Design the guard round the four propellers of a toy quadcopter. It hits walls and furniture and should not mark them. Datum: floor under the craft's centre, z up, front toward −y, mm.

The propellers are 196 across, on axes at (±138, ±138), with tips at z 70 to 72. Overall plan size is 550 × 550, within 5. Four 5 mm square arms run out along the diagonals, axis at z 37. The centre frame carries the hull at z 51 on four diagonal forks, 14 wide, that end 64 from the centre; between them lies a plate 87 square, with a tab to y −50. A dome 125 across, 1 mm thick at its rim, presses down on the hull at z 67. Lamp strips, 6 wide and 0.4 thick, stick round the outer face from z 38 to 44, fed by pairs of 0.8 mm leads from the centre.

Mass at most 145 g. We need 50,000 a year.

Foam cushions a knock and is easy on paint, so I use bead foam, steam-fused in a two-part mould. Four rings, 270 outside and 226 in the bore, touch each other and fill 540 mm; front fins and side pads make up the 550. In plan, the blade tips clear the bore by about 10 mm. But they turn at z 70 to 72, and the rings' lips reach only z 70 beside the dome and 64 on the outer side, so a shelf's edge or a finger that comes in over the foam meets the blades. Before the hull is made, the bore's wall must rise to z 76 all round, 4 mm above the tips at rest, since thrust bends the blades upward. That adds about 13 g, which must stay within the 145 g. The model below still has the lower lips.

At 150 g/L, solid rings alone would weigh 278 g, so the rings are cored from below. The outer wall keeps 5 mm because it takes the hits, with a 5 mm rib behind it every 30 degrees. Top and bore are 3.2 mm.

A rib over each arm ties its ring to the dome's seat. The seat stands 0.3 mm proud, so the dome squeezes it and the hull can't rattle. A spigot inside the rim centres the dome.

Pockets in the underside drop over the forks with at least 0.5 mm to spare at each side, and grooves fit over the arms, which stop the hull turning. Shallow rebates take the lamp strips, and 4 mm grooves their leads.

CAD program (build123d, mm):

```python
"""Hull."""

from math import asin, cos, degrees, hypot, radians, sin, sqrt, tan
from build123d import *

DRAFT = 0.6  # on the ribs and the grooves along the rim
ROTOR_XY = 138
ROTOR_R = ROTOR_XY * sqrt(2)
ROTORS = [("front left", 315, 41, -1, "Red propeller CW"), ("front right", 225, 135, 1, "Red propeller CCW"),
          ("rear right", 135, 47, -1, "Black propeller CW"), ("rear left", 45, 147, 1, "Black propeller CCW")]
RING_XY, RING_R, BORE_R, NOTCH_R = 135, 135, 113, 35
HULL_Z, HULL_TOP, HULL_DRAFT, RING_DRAFT = 37, 68, 2, 3
RING_TILT = 1.6  # each ring is deepest beside the dome
RING_FALL = [(135, 7.2), (195, 14)]  # radius, and how far the top has fallen from the lip
LIP_R, SHOULDER_R, PAD_EDGE_R = 2.5, 3, 2
HULL_WALL, BUMPER_WALL, HULL_RIB = 3.2, 5, 5  # top and bore; the outer wall, which takes the knocks; the ribs behind it
HULL_RIBS, HULL_RIB_Z, WEB_RIB_AT = range(-45, 136, 30), 45, 135  # round each ring's free arc, and down to this height; across each web
NOTCH_HALF = degrees(asin(RING_XY / (RING_R + NOTCH_R)))
NOTCH_AT = RING_XY + (RING_R + NOTCH_R) * cos(radians(NOTCH_HALF))
FIN = [(35, -128), (47.5, -146), (-65, -141.5), (-47, -124)]  # about the front left ring's centre
FIN_H, FIN_TIP_R, FIN_EDGE_R, FIN_HOLLOW = 10.5, 2.5, 2, 2
PAD_R, PAD_INNER_R, PAD_TOP, PAD_EDGE_Z, PAD_ANGLE, PAD_SHINGLES, SHINGLE_STEP = 140, 117, 67.2, 65.2, 58, 6, 2.2
SADDLE_R, SADDLE_EDGE_Z, SADDLE_ANGLE, SADDLE_SHINGLES = 136, 65, 24, 2
LUG_L, LUG_Z, LUG_TOP, LUG_ROOT_R, LUG_EDGE_R = 30, 44, 63, 128, 3
SEAT_Z, SEAT_R, SPIGOT_R, SPIGOT_H = 67, 62, 61.2, 2.5  # under the dome
SEAT_SQUEEZE = 0.3  # the dome's screws draw its rim so far into the foam
WELL_R, POCKET_GAP, GROOVE = 55, 1, 4  # central opening, room round the frame, grooves for the light leads
LED_PITCH = 30.5
STRING_Z = 38
STRING_W = 6
STRING_TAIL = 3.5
REBATE = 0.45
CHANNEL = 1
LINK_GROOVE = (2.2, 1.6)  # under each fin, for the leads to the corner's string: width, depth
NOTCH_LEDS = [(k + 0.5) * LED_PITCH for k in range(-3, 3)]  # at the front and the rear
CORNER_LEDS = [(k + 0.5) * LED_PITCH for k in range(6, 10)]  # between fin and side pad
SIDE_LEDS = [k * LED_PITCH for k in range(-2, 4)]
FRONT_NOTCH, LEFT_NOTCH, REAR_NOTCH, RIGHT_NOTCH = 270, 0, 90, 180
SIDE_COLOURS = "Violet Green Orange Pink Blue Green"
STRINGS = [("Front light string-1", FRONT_NOTCH, NOTCH_LEDS, "Pink Blue Violet Green Orange Pink"),
           ("Corner light string-1", FRONT_NOTCH, CORNER_LEDS, "Blue Violet Green Orange"),
           ("Corner light string-2", FRONT_NOTCH, [-s for s in CORNER_LEDS], "Pink Orange Green Blue"),
           ("Side light string-1", LEFT_NOTCH, SIDE_LEDS, SIDE_COLOURS), ("Side light string-2", RIGHT_NOTCH, [-s for s in SIDE_LEDS], SIDE_COLOURS),
           ("Rear light string-1", REAR_NOTCH, NOTCH_LEDS, SIDE_COLOURS)]
ARM = 5
ARM_Z = 37
ARM_HIGH = ARM_Z + ARM / 2
FRAME_TOP = 51
FORK_FROM = 43
FORK_TO = 64
FORK_ROOM = 16
LIGHT_BEND_AT = 96


def lean(height, angle=DRAFT):
    """How far a wall at that angle leans over that height."""
    return abs(height) * tan(radians(angle))


def polar(r, angle, centre=(0, 0)):
    return centre[0] + r * cos(radians(angle)), centre[1] + r * sin(radians(angle))


def post(d, z0, z1, draft=DRAFT):
    """A boss or a cored hole, d across at z0, that narrows toward z1."""
    plane = Plane((0, 0, z0), z_dir=(0, 0, z1 - z0))
    if not draft:
        return Solid.make_cylinder(d / 2, abs(z1 - z0), plane)
    return Solid.make_cone(d / 2, d / 2 - lean(z1 - z0, draft), abs(z1 - z0), plane)


def block(x0, x1, y0, y1, z0, z1, draft=DRAFT):
    """A rib or a pocket of those sizes at z0, that narrows toward z1."""
    plane = Plane(((x0 + x1) / 2, (y0 + y1) / 2, z0), x_dir=(1, 0, 0), z_dir=(0, 0, z1 - z0))
    face, way = Face.make_rect(abs(x1 - x0), abs(y1 - y0), plane), Vector(0, 0, z1 - z0)
    return Solid.extrude_taper(face, way, draft) if draft else Solid.extrude(face, way)


def outline_plane(z):
    return Plane.XY.offset(z)


def rim_point(s, out=0):
    """The place s along the hull's rim from the middle of the +x notch, so far outside it, and the way that the rim faces there."""
    side, notch = 1 if s >= 0 else -1, NOTCH_R * radians(NOTCH_HALF)
    if abs(s) <= notch:
        facing = -degrees(abs(s) / NOTCH_R)
        x, y = polar(out - NOTCH_R, facing, (NOTCH_AT, 0))
    else:
        facing = degrees((abs(s) - notch) / RING_R) - NOTCH_HALF
        x, y = polar(RING_R + out, facing, (RING_XY, RING_XY))
    return (x, side * y), side * facing


def rim_band(places, tail, inner, outer, z):
    """A band along the rim, so far past the first and the last of those places."""
    notch, start, end = NOTCH_R * radians(NOTCH_HALF), min(places) - tail, max(places) + tail
    breaks = [start, *(s for s in (-notch, notch) if start < s < end), end]
    with BuildSketch(outline_plane(z)) as band:
        with BuildLine():
            for a, b in zip(breaks, breaks[1:]):
                for out in (inner, outer):
                    ThreePointArc(*[rim_point(s, out)[0] for s in (a, (a + b) / 2, b)])
            for s in (start, end):
                Line(rim_point(s, inner)[0], rim_point(s, outer)[0])
        make_face()
    return band.sketch


def tilted(shape, side):
    """A shape drawn about a ring's centre, put on the left front (-1) or left rear (1) ring, and tipped outward with it."""
    return Location((RING_XY, side * RING_XY)) * shape.rotate(Axis((0, 0, HULL_Z), (-side, 1, 0)), RING_TILT)


def ring_crown(wall=0):
    """All that lies outside a ring's bore and under its top, which falls away from the lip; with wall, so far inside those faces."""
    low, far, top = HULL_Z - 8, RING_FALL[-1][0], HULL_TOP - 1.1 * wall
    lip = (BORE_R + wall + lean(HULL_TOP - HULL_Z - 5, RING_DRAFT), top - 0.4 * wall)
    with BuildPart() as crown:
        with BuildSketch(Plane((0, 0, 0), x_dir=(-1, -1, 0), z_dir=(-1, 1, 0))) as section:
            with BuildLine():
                fall = ThreePointArc(lip, *[(r, top - drop) for r, drop in RING_FALL])
                Polyline(fall @ 1, (far, low), (lip[0] - lean(lip[1] - low, RING_DRAFT), low), lip)
            make_face()
            fillet(section.vertices().sort_by(Axis.Y)[-1], LIP_R)
        revolve(axis=Axis.Z)
    return crown.part


def hull_plan(wall=0):
    """The four rings' outline, with a notch between each two, raised with its draft."""
    with BuildPart() as plan:
        with BuildSketch(outline_plane(HULL_Z)):
            with BuildLine():
                for turn in range(0, 360, 90):
                    CenterArc(polar(RING_XY * sqrt(2), turn + 45), RING_R - wall, turn - NOTCH_HALF, 90 + 2 * NOTCH_HALF)
                    CenterArc(polar(NOTCH_AT, turn), NOTCH_R + wall, turn + 180 - NOTCH_HALF, 2 * NOTCH_HALF)
            make_face()
        extrude(amount=HULL_TOP - HULL_Z + 6, taper=HULL_DRAFT)
    return plan.part


def hull_quarter():
    """One ring, with its share of the webs."""
    with BuildPart() as quarter:
        add(hull_plan())
        add(block(0, 300, 0, 300, 0, 100, 0), mode=Mode.INTERSECT)
        add(tilted(ring_crown(), 1), mode=Mode.INTERSECT)
        curved = lambda e: e.geom_type != GeomType.LINE and min((e @ 0.5).X, (e @ 0.5).Y) > 1
        outside = lambda e: hypot((m := e @ 0.5).X - RING_XY, m.Y - RING_XY) > RING_R - 2 and max(m.X, m.Y) > RING_XY
        fillet([e for e in quarter.edges() if curved(e) and outside(e) and (e @ 0.5).Z > HULL_Z + 0.1], SHOULDER_R)
    return quarter.part


def hull_room(share=1):
    """The room under the rings and webs, within that share of their walls; it widens under the side pads."""
    with BuildPart() as crown:
        add(tilted(ring_crown(share * HULL_WALL), 1))
        add(block(0, 300, 0, 300, 0, 100, 0), mode=Mode.INTERSECT)
        mirror(about=Plane.XZ)
    with BuildPart() as room:
        add(hull_plan(share * BUMPER_WALL))
        with BuildSketch(outline_plane(HULL_Z)):
            with BuildLine():
                half = PAD_ANGLE / 2 - 1.5 - 2 * share
                arc = CenterArc((RING_XY, -RING_XY), PAD_R - share * BUMPER_WALL, -half, 2 * half)
                Polyline(arc @ 0, (RING_XY, -RING_XY), arc @ 1)
            make_face()
        extrude(amount=HULL_TOP - HULL_Z, taper=HULL_DRAFT)
        add(crown.part, mode=Mode.INTERSECT)
        mirror(about=Plane.YZ)
    return room.part


def hull_pad(outer_r, edge_z, angle, shingles, side):
    """A row of shingles over the outside of a ring; each falls toward the rear."""
    low, fall = HULL_Z - 8, (PAD_TOP - edge_z) / (outer_r - PAD_INNER_R)
    with BuildPart() as row:
        with BuildSketch(Plane.XZ) as section:
            Polygon((PAD_INNER_R + 4, low), (outer_r + lean(HULL_Z - low, RING_DRAFT), low), (outer_r - lean(edge_z - HULL_Z, RING_DRAFT), edge_z), (PAD_INNER_R, PAD_TOP), align=None)
            fillet(section.vertices().group_by(Axis.Y)[1], PAD_EDGE_R)
        revolve(axis=Axis.Z)
        with BuildSketch(outline_plane(low)):
            Polygon((-4, 0), polar(2 * outer_r, -angle / 2), polar(2 * outer_r, angle / 2), align=None)
        extrude(amount=HULL_TOP - low + 2, taper=RING_DRAFT, mode=Mode.INTERSECT)
        for k in range(shingles):
            front, rear = (k / shingles - 0.5) * angle, ((k + 1) / shingles - 0.5) * angle
            faces = []
            for r in (PAD_INNER_R - 3, outer_r + 3):
                z = PAD_TOP - fall * (r - PAD_INNER_R)
                faces.append(Face(Wire.make_polygon([(*polar(r, front), z + 0.3), (*polar(r, rear), z - SHINGLE_STEP), (*polar(r, rear + 0.4), z + 4)])))
            loft(faces, ruled=True, mode=Mode.SUBTRACT)
    with BuildPart() as pad:
        add(tilted(row.part, side))
        split(bisect_by=outline_plane(HULL_Z))
    return pad.part


def rim_groove(places, tail, depth, top):
    """A drafted cut along the rim's lower edge, so deep into the wall and up to that height."""
    with BuildPart() as groove:
        loft([rim_band(places, tail - lean(z - HULL_Z), lean(z - HULL_Z) - depth, CHANNEL - REBATE - lean(z - HULL_Z), z) for z in (HULL_Z, top)], ruled=True)
    return groove.part


def hull_hollows():
    """All that is sunk into the hull's underside: the forks' pockets, the ways for arms and leads, the rebates for the light strings."""
    hollows, half = [], FORK_ROOM / 2
    for _, bearing, *_ in ROTORS:
        hollows += [Rot(0, 0, bearing) * block(FORK_FROM, FORK_TO + POCKET_GAP, -half, half, HULL_Z, FRAME_TOP, HULL_DRAFT),
                    Rot(0, 0, bearing) * block(FORK_TO, ROTOR_R - BORE_R, -ARM / 2 - 0.2, ARM / 2 + 0.2, HULL_Z, ARM_HIGH, HULL_DRAFT)]
    hollows += [Rot(0, 0, turn) * block(LIGHT_BEND_AT, NOTCH_AT - NOTCH_R + 1, -GROOVE / 2, GROOVE / 2, HULL_Z, HULL_Z + GROOVE, HULL_DRAFT) for turn in range(0, 360, 90)]
    hollows += [Rot(0, 0, turn) * rim_groove(places, STRING_TAIL + 0.5, REBATE, STRING_Z + STRING_W + 0.3) for _, turn, places, _ in STRINGS]
    hollows += [Rot(0, 0, FRONT_NOTCH) * rim_groove([side * NOTCH_LEDS[-1], side * CORNER_LEDS[0]], 1, LINK_GROOVE[0], HULL_Z + LINK_GROOVE[1]) for side in (-1, 1)]
    return hollows


with BuildPart() as hull:
    add(hull_quarter())
    mirror(about=Plane.XZ)
    add(hull_pad(PAD_R, PAD_EDGE_Z, PAD_ANGLE, PAD_SHINGLES, -1))
    add(hull_pad(SADDLE_R, SADDLE_EDGE_Z, SADDLE_ANGLE, SADDLE_SHINGLES, 1))
    with BuildPart(mode=Mode.PRIVATE) as lug:
        add(block(LUG_ROOT_R, PAD_R, -LUG_L / 2, LUG_L / 2, LUG_Z, LUG_TOP, HULL_DRAFT))
        fillet(lug.edges().filter_by(lambda e: (e @ 0.5).Z > LUG_Z + 1), LUG_EDGE_R)
        with BuildSketch(Plane.YZ.offset(LUG_ROOT_R)):
            with GridLocations(LUG_L / 3, 0, 2, 1):
                Polygon((-3, LUG_TOP), (0, LUG_TOP - SHINGLE_STEP), (0.5, LUG_TOP), align=None)
        extrude(amount=PAD_R - LUG_ROOT_R, mode=Mode.SUBTRACT)
    with Locations((RING_XY, RING_XY)):
        add(lug.part)
    with BuildPart(mode=Mode.PRIVATE) as fin:
        with BuildSketch(outline_plane(HULL_Z)) as plan:
            with BuildLine():
                Polyline(FIN[1], FIN[0], FIN[3], FIN[2])
                SagittaArc(FIN[2], FIN[1], FIN_HOLLOW)
            make_face()
            fillet(plan.vertices().sort_by(Axis.Y)[:2], FIN_TIP_R)
        extrude(amount=FIN_H, dir=(0, 0, 1), taper=HULL_DRAFT)
        fillet(fin.edges().group_by(Axis.Z)[-1], FIN_EDGE_R)
    with Locations((RING_XY, -RING_XY)):
        add(fin.part)
    mirror(about=Plane.YZ)
    with BuildPart(mode=Mode.PRIVATE) as room:
        add(hull_room())
        rib = HULL_RIB / 2 + lean(HULL_TOP - HULL_Z)
        for turn in range(0, 360, 90):
            with Locations(Rot(0, 0, turn)):
                add(block(WEB_RIB_AT - rib, WEB_RIB_AT + rib, -RING_R / 4, RING_R / 4, HULL_TOP, HULL_Z - 1), mode=Mode.SUBTRACT)
            with Locations(*[Rot(0, 0, turn) * Location((RING_XY, RING_XY, 0), (0, 0, angle)) for angle in HULL_RIBS]):
                add(block(BORE_R, PAD_R, -rib, rib, HULL_TOP, HULL_RIB_Z), mode=Mode.SUBTRACT)
            # A rib over each arm ties its ring to the dome's seat; the light leads pass under it
            with Locations(Rot(0, 0, turn + 45)):
                add(block(SEAT_R - 2, RING_XY * sqrt(2) - BORE_R, -rib, rib, HULL_TOP + 2, HULL_Z + GROOVE + 0.5), mode=Mode.SUBTRACT)
        add(post(2 * SEAT_R, HULL_TOP, FRAME_TOP, HULL_DRAFT), mode=Mode.SUBTRACT)
    add(room.part, mode=Mode.SUBTRACT)
    # The dome's seat and spigot, and the shelf that lies on the frame's forks
    add(post(2 * (SEAT_R + 0.6), FRAME_TOP, SEAT_Z + SEAT_SQUEEZE, HULL_DRAFT))
    add(post(2 * SPIGOT_R, SEAT_Z, SEAT_Z + SPIGOT_H, 5))
    add(post(2 * (SPIGOT_R - HULL_WALL), SEAT_Z + SPIGOT_H, FRAME_TOP + HULL_RIB, HULL_DRAFT), mode=Mode.SUBTRACT)
    add(post(2 * WELL_R, SEAT_Z, HULL_Z, HULL_DRAFT), mode=Mode.SUBTRACT)
    for hollow in hull_hollows():
        add(hollow, mode=Mode.SUBTRACT)

result = hull.part
```
